On a robot with three trays, this shell closes the front column on the side facing the food. Measure forward from the trays' straight edges, which it must not touch, and up from the drum it stands on. Two uprights, 20 mm wide and 35 mm off centre, stand 9 to 49 mm forward; plates on their front have central M4 threads 231, 471 and 586 mm up. Tray brackets reach the uprights through the shell with lugs of 31 x 40 mm, centred 38.5 mm off centre, 231 and 471 mm up. Plate sensors sit 77, 317 and 557 mm up, with screws 18 mm off centre and panes of 28 x 16 mm. The front shell, 119 mm to each side inside, has screw bosses 74 mm off centre, 40 mm forward, 58, 378 and 563 mm up. Two lights rest on this shell's rim, 116 mm off centre. A 116 mm neck enters at the top. Hands lean on it; 1,000 a year.

The trays leave the shell a flat back, while the front shell is much wider. A shallow tub joins them: 176 mm wide at the back, 1 mm from the trays, and spreading to 235 mm at its rim. That rim ends 40 mm forward, where it meets the front shell's bosses and passes under the feet of the lights.

ABS with a 3 mm wall is injection moulded, which forms all the wells in the same shot. Six wells reach the front shell's bosses, so its screws go in from behind and none shows in front. Three longer ones reach past the uprights to the M4 threads.

Ribs 5 mm high bridge the gap to the uprights at three heights, so a hand pressing on the shell meets aluminium.

The four openings for the lugs are 34 x 43 mm, with 1.5 mm of play all round. The sensors look through slots of 22 x 10 mm, small enough for the panes to overlap them inside. The top is notched 119 mm wide for the neck.

CAD program (FreeCAD, mm):

```python
"""Column back, where it stands in the robot: x = y = 0 is the robot's axis, forward is -y, and z goes up from the floor.
The trays' straight edges lie at y = -179, the drum's top at z = 352."""

import math
import FreeCAD as App
import Part
from FreeCAD import Vector

WALL, THIN_WALL = 3, 2.5  # large and small mouldings
ROOT = 0.8
CLEAR = {2: 2.4, 3: 3.4, 4: 4.5, 5: 5.5, 6: 6.6, 8: 9}  # clearance holes by thread
PILOT = {2.2: 1.7, 2.9: 2.3, 3.5: 2.8, 4.2: 3.3}  # cored holes for thread-forming screws
DRUM_TOP = 352
TRAY_Z = 369
TRAY_PITCH = 240
SENSOR_UP = 60
SENSOR_W = 22
SENSOR_H = 10
SENSOR_SCREW_X = 18
SENSOR_STAND = 3.5
COLUMN_HALF = 122
COLUMN_TOP = 1018
COLUMN_HEAD_CORNER = 80
COLUMN_BACK_Y, COLUMN_SPLIT_Y, COLUMN_BACK_HALF = -180, -219, 88
COLUMN_SCREW_X, COLUMN_SCREW_Z = 74, (410, 730, 915)
HEAD_Y, HEAD_Z, HEAD_LEAN = -175, 1140, 32
NECK_HALF = 58
NECK_BACK = -52
UPRIGHT_X = 35
UPRIGHT_W = 20
UPRIGHT_D = 40
UPRIGHT_BACK = -188
FOOT_BOLT_Z = 315
BRACKET_BOLT_DROP = 26
HEAD_BOLT_Z = 938
LUG_IN = 23
LUG_OUT = 54
LUG_H = 40
UPRIGHT_FRONT = UPRIGHT_BACK - UPRIGHT_D
TRAY_LEVELS = [TRAY_Z + k * TRAY_PITCH for k in range(3)]
BOLT_LEVELS = [FOOT_BOLT_Z, *(z - BRACKET_BOLT_DROP for z in TRAY_LEVELS[1:]), HEAD_BOLT_Z]
SIDES = (-1, 1)
FRONT = App.Rotation(Vector(1, 0, 0), 90)
HEAD = App.Placement(Vector(0, HEAD_Y, HEAD_Z), App.Rotation(Vector(1, 0, 0), 90 - HEAD_LEAN))


def facing_front(shape, x, y, z):
    """A copy of the shape at a point, with its z axis turned forward and its y axis up."""
    return shape.transformed(App.Placement(Vector(x, y, z), FRONT).toMatrix())


def boss(d, height):
    """A drafted boss that stands on z = 0, d across at its tip."""
    return Part.makeCone(d / 2 + 0.012 * height, d / 2, height)


def sink(d, depth, hole, floor=THIN_WALL, root=ROOT):
    """The room in a screw well that goes in from z = 0 toward +z, and the hole through its floor."""
    room = Part.makeCone(d / 2 + 0.012 * depth, d / 2, depth - floor)
    room = room.makeFillet(root, [e for e in room.Edges if e.CenterOfMass.z > depth - floor - 0.01])
    return room.fuse(Part.makeCylinder(hole / 2, depth + 1)).removeSplitter()


def rib(length, height, root=1.8):
    """A drafted rib along x that stands on z = 0."""
    rows = []
    for z in (0, height):
        draft = z * math.tan(math.radians(0.75))
        x, y = length / 2 - draft, root / 2 - draft
        rows.append(Part.makePolygon([Vector(-x, -y, z), Vector(x, -y, z), Vector(x, y, z),
                                      Vector(-x, y, z), Vector(-x, -y, z)]))
    return Part.makeLoft(rows, True, True)


def column_back_row(y, half, bottom, top, corner):
    """The upright outline at y, with its two upper corners rounded."""
    side, level = half - corner, top - corner
    mid = corner * math.sqrt(0.5)
    a, b = Vector(-half, y, bottom), Vector(half, y, bottom)
    c, d = Vector(half, y, level), Vector(side, y, top)
    e, f = Vector(-side, y, top), Vector(-half, y, level)
    return Part.Wire([
        Part.LineSegment(a, b).toShape(),
        Part.LineSegment(b, c).toShape(),
        Part.Arc(c, Vector(side + mid, y, level + mid), d).toShape(),
        Part.LineSegment(d, e).toShape(),
        Part.Arc(e, Vector(-side - mid, y, level + mid), f).toShape(),
        Part.LineSegment(f, a).toShape(),
    ])


def column_back_body(inset=0):
    """A shallow tub that spreads from the back wall to the inside of the column's lip."""
    bottom, past = DRUM_TOP - 20, 1 if inset else 0
    back_y = COLUMN_BACK_Y - inset
    rows = (
        column_back_row(back_y, COLUMN_BACK_HALF - 0.5 * inset, bottom, COLUMN_TOP - 16 - inset, 56 - inset),
        column_back_row(COLUMN_SPLIT_Y - past, COLUMN_HALF - 4.5 - 1.2 * inset + 0.75 * past, bottom,
                        COLUMN_TOP - 6 - inset, COLUMN_HEAD_CORNER - 4 - inset),
    )
    body = Part.makeLoft(list(rows), True, True)
    rim = [e for e in body.Edges
           if abs(e.CenterOfMass.y - back_y) < 0.01 and e.CenterOfMass.z > bottom + 1]
    return body.makeFillet(8 - inset, rim)


def neck_room():
    """What the neck takes out of the top of the column's back."""
    width = 2 * NECK_HALF + 3
    room = Part.makeBox(width, 100, 60, Vector(-width / 2, -150, NECK_BACK - 3.6))
    return room.transformed(HEAD.toMatrix())


def make_column_back():
    to_front, to_spine = COLUMN_BACK_Y - COLUMN_SPLIT_Y, COLUMN_BACK_Y - UPRIGHT_FRONT
    inner = COLUMN_BACK_Y - WALL
    back = column_back_body().cut(column_back_body(WALL))
    back = back.cut(Part.makeBox(300, 100, 50, Vector(-150, -250, DRUM_TOP + 0.5 - 50)))
    back = back.cut(neck_room())

    # screw and bolt wells
    screws = [(s * COLUMN_SCREW_X, COLUMN_BACK_Y, z) for s in SIDES for z in COLUMN_SCREW_Z]
    bolts = [(0, COLUMN_BACK_Y, z) for z in BOLT_LEVELS[1:]]
    bosses = [facing_front(boss(12.5, to_front), *p) for p in screws]
    bosses += [facing_front(boss(14, to_spine), *p) for p in bolts]
    back = back.fuse(bosses).removeSplitter()
    roots = [e for e in back.Edges if e.isClosed() and abs(e.CenterOfMass.y - inner) < 0.01]
    back = back.makeFillet(ROOT, roots)
    sinks = [facing_front(sink(8.5, to_front, 3.9), *p) for p in screws]
    sinks += [facing_front(sink(9.5, to_spine, CLEAR[4]), *p) for p in bolts]
    back = back.cut(sinks)

    sensor_screws = [(s * SENSOR_SCREW_X, inner, z + SENSOR_UP) for s in SIDES for z in TRAY_LEVELS]
    stands = [facing_front(boss(5, SENSOR_STAND), *p) for p in sensor_screws]
    pads = [facing_front(rib(UPRIGHT_W, inner - UPRIGHT_BACK), s * UPRIGHT_X, inner, z)
            for s in SIDES for z in (DRUM_TOP + 20, 520, 760)]  # pads on the uprights
    back = back.fuse(stands + pads).removeSplitter()
    pilot = Part.makeCylinder(PILOT[2.2] / 2, SENSOR_STAND + 2, Vector(0, 0, -2))
    openings = [facing_front(pilot, *p) for p in sensor_screws]

    # sensor windows
    reach = (SENSOR_W - SENSOR_H) / 2
    slot = Part.makeBox(2 * reach, SENSOR_H, WALL, Vector(-reach, -SENSOR_H / 2, 0))
    slot = slot.fuse([Part.makeCylinder(SENSOR_H / 2, WALL, Vector(s * reach, 0, 0)) for s in SIDES]).removeSplitter()
    openings += [facing_front(slot, 0, COLUMN_BACK_Y, z + SENSOR_UP) for z in TRAY_LEVELS]

    # lug windows
    width, height = LUG_OUT - LUG_IN + 3, LUG_H + 3
    window = Part.makeBox(width, height, WALL, Vector(-width / 2, -height / 2, 0))
    window = window.makeFillet(1.5, [e for e in window.Edges if e.BoundBox.ZLength > 1])
    openings += [facing_front(window, s * (LUG_OUT + LUG_IN) / 2, COLUMN_BACK_Y, z - BRACKET_BOLT_DROP)
                 for s in SIDES for z in TRAY_LEVELS[1:]]
    return back.cut(openings).removeSplitter()


result = make_column_back()
Part.show(result)
```
